A drone's legs are clamped only at the top, so each also needs holding where it passes the floor of the battery bay. This part does that at two diagonally opposite corners.

The origin is where the leg's axis crosses the plane of the floor's underside; x points away from the bay, y outward toward the skid, z up. The leg is a 20 mm tube. Going down, it leans 16.5° toward +y. The floor is 2 mm aluminium. Its edge is at x = -12, and it has two 4.5 mm holes at x = -24, y = 0 and -26, reached by a screwdriver from above only.

In a firm landing the leg pulls toward +y with about 1 kN. The part is threaded on the leg before the leg is fitted. There is free space below the floor. Outdoors, -20 to 40 °C; 200 a year.

The pull acts 24 mm to one side of the screws, so it twists the part as well as dragging it. With the screws 26 mm apart, the twist adds 1 x 24 / 26 = 0.92 kN to each screw's 0.5 kN share, about 1.05 kN together.

PA12 sintered from powder suits the slanted bore and the low number. Since the screws come from above, M4 threaded inserts are melted into the top face. Each bears on 5 x 6 mm: 1,050 / 30 = 35 MPa. That is below the material's strength of about 45 MPa, but not by much. Tilt pulls on the inserts too, so a harder landing may tear the nylon.

A 26 mm collar follows the leg for 44 mm with a 20.3 mm bore. A 10 mm thick pad spreads from it under both holes. Below the pad, an 11 mm web runs down the collar and stiffens the reach. The top is cut flat to lie against the floor.

The part in CadQuery (millimetres):

```python
"""Right brace."""

import cadquery as cq

LEG_X = 112
LEG_ANGLE = 16.5
LEG_D = 20
PRINT_PLAY = 0.3
BRACE_D, BRACE_L, BRACE_T, BRACE_SCREW_X = 26, 44, 11, 88
BRACE_SCREW_STEP, BRACE_PAD_T, BRACE_BOSS_R = 26, 10, 7
INSERTS = {4: (5, 6)}  # heat-set: diameter, length


def make_right_brace():
    """Ties a corner of the bay's floor to the leg that passes it; z = 0 is the floor's underside."""
    reach, r, side = BRACE_SCREW_X - LEG_X, BRACE_BOSS_R, BRACE_T / 2
    leg = cq.Plane.XY().rotated((LEG_ANGLE, 0, 0))

    sleeve = (
        cq.Workplane(leg)
        .workplane(offset=4)
        .circle(BRACE_D / 2)
        .extrude(-(BRACE_L + 4))
        .cut(cq.Workplane("XY").box(2 * BRACE_D, 2 * BRACE_D, BRACE_D, centered=(True, True, False)))
    )
    web = (
        cq.Workplane("XZ")
        .polyline([(0, 0), (reach - r, 0), (reach - r, -BRACE_PAD_T), (-8, 16 - BRACE_L), (0, 16 - BRACE_L)])
        .close()
        .extrude(side, both=True)
    )
    pad = (
        cq.Workplane("XY")
        .polyline([
            (0, side),
            (reach - r, side),
            (reach - r, -BRACE_SCREW_STEP - r),
            (reach + r, -BRACE_SCREW_STEP - r),
            (0, -side),
        ])
        .close()
        .extrude(-BRACE_PAD_T)
    )
    pad = pad.edges("|Z").edges("<Y").edges("<X").fillet(r - 1)
    pad = pad.edges("|Z").edges("<Y").edges(">X").fillet(r)

    leg_bore = cq.Workplane(leg).circle((LEG_D + PRINT_PLAY) / 2).extrude(2 * BRACE_L, both=True)
    insert_bores = (
        cq.Workplane("XY")
        .pushPoints([(reach, 0), (reach, -BRACE_SCREW_STEP)])
        .circle(INSERTS[4][0] / 2)
        .extrude(-(INSERTS[4][1] + 2))
    )
    return sleeve.union(web).union(pad).cut(leg_bore).cut(insert_bores)


result = make_right_brace()
```
